Design the part that ties a wrist reducer to the aluminium fork round it. All the torque of the fifth axis passes through it, up to 9.1 kNm either way, and it must not slip, or the robot loses its zero.

The datum is the floor of a round recess in the fork's cheek, 228 mm across and 18 mm deep. That floor has 24 M10 threads, 17 mm deep, evenly on a 204 mm circle. Inside it a 176 mm H7 bore runs 27 mm further in. The reducer's output face lies 29 mm in from the datum, on the same axis, with 20 M12 threads evenly on a 152 mm circle. All screws go in from outside. A cap with a 120 mm spigot, 8 mm deep, closes the middle. The place is dusty, washed down and up to 55 °C. We need 400 a year.

Two faces 29 mm apart have to be joined, so the part is a stepped ring: a 10 mm flange, 226 mm across, on the recess floor, and a 29 mm hub down to the reducer. The hub is turned to 175.96 mm and centres in the 176 mm bore.

Friction carries the torque. At about 51 kN a screw and 0.15, the M12 ring holds 20 x 51 x 0.15 x 0.076 = 11.6 kNm. The M10 ring, at 35 kN, holds 24 x 35 x 0.15 x 0.102 = 12.9 kNm. Both beat 9.1, the inner one by about a quarter.

Such preloads under closely spaced heads call for steel, so I use C45. Hollow bar saves boring out the middle, which is finished to 120 mm for the cap. That leaves 9.5 mm of metal inside the 13 mm holes and 5.5 mm outside them. The outer ring's holes are 11 mm. Paint protects the outside.

The model, in CadQuery:

```python
"""Cheek flange."""

import cadquery as cq

LEAD_IN = 0.5
A5_FACE = -128
CHEEK_BORE = 176
CHEEK_RECESS_D = 228
CHEEK_RECESS_Y = -157
CHEEK_FLANGE_THICK, CHEEK_HUB = 10, A5_FACE - CHEEK_RECESS_Y

result = (
    cq.Workplane("XY")
    .circle((CHEEK_RECESS_D - 2) / 2)
    .extrude(CHEEK_FLANGE_THICK)
    .union(cq.Workplane("XY").circle((CHEEK_BORE - 0.04) / 2).extrude(-CHEEK_HUB))
    .faces(">Z")
    .workplane(origin=(0, 0, 0))
    .hole(120)
    .faces(">Z or <Z")
    .edges()
    .chamfer(LEAD_IN)
)

# fork
result = (
    result.faces(">Z")
    .workplane(origin=(0, 0, 0))
    .polarArray(204 / 2, 0, 360, 24)
    .hole(11)
)

# carrier
result = (
    result.faces(">Z")
    .workplane(origin=(0, 0, 0))
    .polarArray(152 / 2, 0, 360, 20)
    .hole(13)
)
```
